The encoder back-up battery of a robot arm lives behind a removable cover on the side of the cast base, and is carried by that cover so that both come out together. Heights count from the base's mounting face, which the cover must not touch, and widths from the window's centreline: the window spans ±62 mm and 18 to 124 mm, the pad round it about ±79 mm and up to 145 mm, and four M4 screws stand at ±55 mm, 8 and 133 mm high, each through a steel spacer, 8 mm across and 2 mm thick, in a hole of the 3 mm foam seal. Inside hang a circuit board, on M3 points at ±40 mm, 79 and 113 mm high, and a 55 g battery pack, on points at ±40 mm, 46 mm high; the hall is dusty, and 300 are needed a year.

The load is only a small board and a 55 g pack, so a flat sheet is enough. What matters is that nothing pierces it inside the seal. I choose mild steel, 2 mm thick, because threaded studs can be welded to its inner face at the six mounting points without a hole.

The sheet is 150 by 141 mm with 3 mm corners. It starts 1 mm above the mounting face, so it cannot lift the base or catch when the base is set down. It laps the window by 13 mm at the sides and by 17 to 18 mm below and above, which leaves a broad band for the foam.

Its only holes are four of 4.5 mm for the M4 screws, and they bear on the spacers, so tightening does not dish the sheet. A laser cuts outline and holes together and needs no tool. Paint follows the stud welding, since the heat would burn it.

The model, in FreeCAD:

```python
"""Side cover."""

import FreeCAD as App
import Part
from FreeCAD import Vector

CLEAR = {3: 3.4, 4: 4.5, 5: 5.5, 6: 6.6, 8: 9, 10: 11, 12: 13.5, 16: 18}


def grid(us, vs):
    return [(u, v) for u in us for v in vs]


SIDE_Y, SIDE_W, SIDE_H, SIDE_T = -162, 150, 142, 2
SIDE_SCREWS = grid((-55, 55), (8, SIDE_H - 9))

plate = Part.makeBox(SIDE_W, SIDE_T, SIDE_H - 1, Vector(-SIDE_W / 2, SIDE_Y - SIDE_T, 1))
corners = [e for e in plate.Edges if abs(e.Length - SIDE_T) < 1e-6]
plate = plate.makeFillet(3, corners)

laser_holes = [
    Part.makeCylinder(CLEAR[4] / 2, SIDE_T, Vector(x, SIDE_Y - SIDE_T, z), Vector(0, 1, 0))
    for x, z in SIDE_SCREWS
]

result = plate.cut(laser_holes)
Part.show(result)
```
